The sheet steel top cover of a chiller is screwed only at its rear, so two small pieces fixed under its front edge must hold that edge down as the cover slides its last 15 mm forward against a plastic console. Taking the cover's front edge, underside and middle as datum, the console begins 0.7 mm ahead, its underside lies 2 mm lower, and its ledge below the cover ends 160 mm to either side; each piece has the room from there to 180 mm, and up to 47 mm rearward. Someone lifting the edge at its middle with 20 N loads each with 10 N, the air is that of a dusty workshop, and 6,000 pieces are needed a year.

A joggled tongue does this without any screw in the visible top. I punch and bend it from 1 mm DC01, the cover's own steel, so that it can be spot welded to the cover and powder coated with it.

The rear 24 mm lies flat under the cover for the welds. The strip then steps down 2.1 mm, which puts the tongue's upper face 0.1 mm below the console's underside. The powder on the tongue takes up 0.06 to 0.08 mm of that, so the edge has hardly any play at the hooks; a tongue that comes out slightly high springs down under the console. The last 7 mm bends down by another 2 mm, so the tongue finds its way under the console as the cover slides forward.

It is 16 mm wide. At 168.5 mm from the middle, its inner edge passes the console's ledge with 0.5 mm to spare, so the two hooks also centre the cover.

The load pulls the strip away from the cover, so it bends from the weld. With the weld in the middle of the flat, the load acts up to 33 mm from it: 10 × 33 / (16 × 1² / 6) = 124 MPa, which this steel bears, as it yields at 140 MPa or more.

The model, in FreeCAD:

```python
"""Cover hook. Spot welded under the top cover's front edge, at y = 0; its tongue wedges under the console, here called fascia.

The cover's underside is z = 0. x = 0 is the hook's own middle, 168.5 mm from the cover's.
"""

import math

import FreeCAD as App
import Part
from FreeCAD import Vector

X = Vector(1, 0, 0)
SKIN = 1
HOOK_W = 16
HOOK_BACK = 40
HOOK_JOG = 8
HOOK_REACH = 10
PLASTIC = 3
FASCIA_WALL = PLASTIC


def outline(x, points):
    """A face square to X, through corners (y, z) or (y, z, radius)."""
    corners = [Vector(x, p[0], p[1]) for p in points]
    bends = []
    for i, corner in enumerate(corners):
        if len(points[i]) == 2:
            bends.append((corner, None, corner))
            continue
        r = points[i][2]
        a = (corners[i - 1] - corner).normalize()
        b = (corners[(i + 1) % len(corners)] - corner).normalize()
        half = a.getAngle(b) / 2
        start = corner + a * (r / math.tan(half))
        middle = corner + (a + b).normalize() * (r / math.sin(half) - r)
        end = corner + b * (r / math.tan(half))
        bends.append((start, middle, end))
    edges = []
    for (start, middle, end), following in zip(bends, bends[1:] + bends[:1]):
        if middle is not None:
            edges.append(Part.Arc(start, middle, end).toShape())
        edges.append(Part.LineSegment(end, following[0]).toShape())
    return Part.Face(Part.Wire(edges))


def fold(line, t, lo, hi):
    """A bent strip along X, with its metal left of the line and inner radii of one thickness."""
    points = [Vector(0, y, z) for y, z in line]
    ways = [(b - a).normalize() for a, b in zip(points, points[1:])]
    near, far = [], []
    for p, a, b in zip(points, ways[:1] + ways, ways + ways[-1:]):
        q, bend = p + X.cross(a + b) * (t / (1 + a.dot(b))), a.cross(b).x
        radii = ((), ()) if abs(bend) < 1e-9 else ((2 * t,), (t,)) if bend > 0 else ((t,), (2 * t,))
        near.append((p.y, p.z, *radii[0]))
        far.append((q.y, q.z, *radii[1]))
    return outline(lo, near + far[::-1]).extrude(X * (hi - lo))


under = -FASCIA_WALL - 0.1
result = fold([(-HOOK_BACK, -SKIN), (-2 * HOOK_JOG, -SKIN), (-HOOK_JOG, under), (HOOK_REACH / 2, under), (HOOK_REACH + 2, under - 2)], SKIN, -HOOK_W / 2, HOOK_W / 2)
Part.show(result)
```
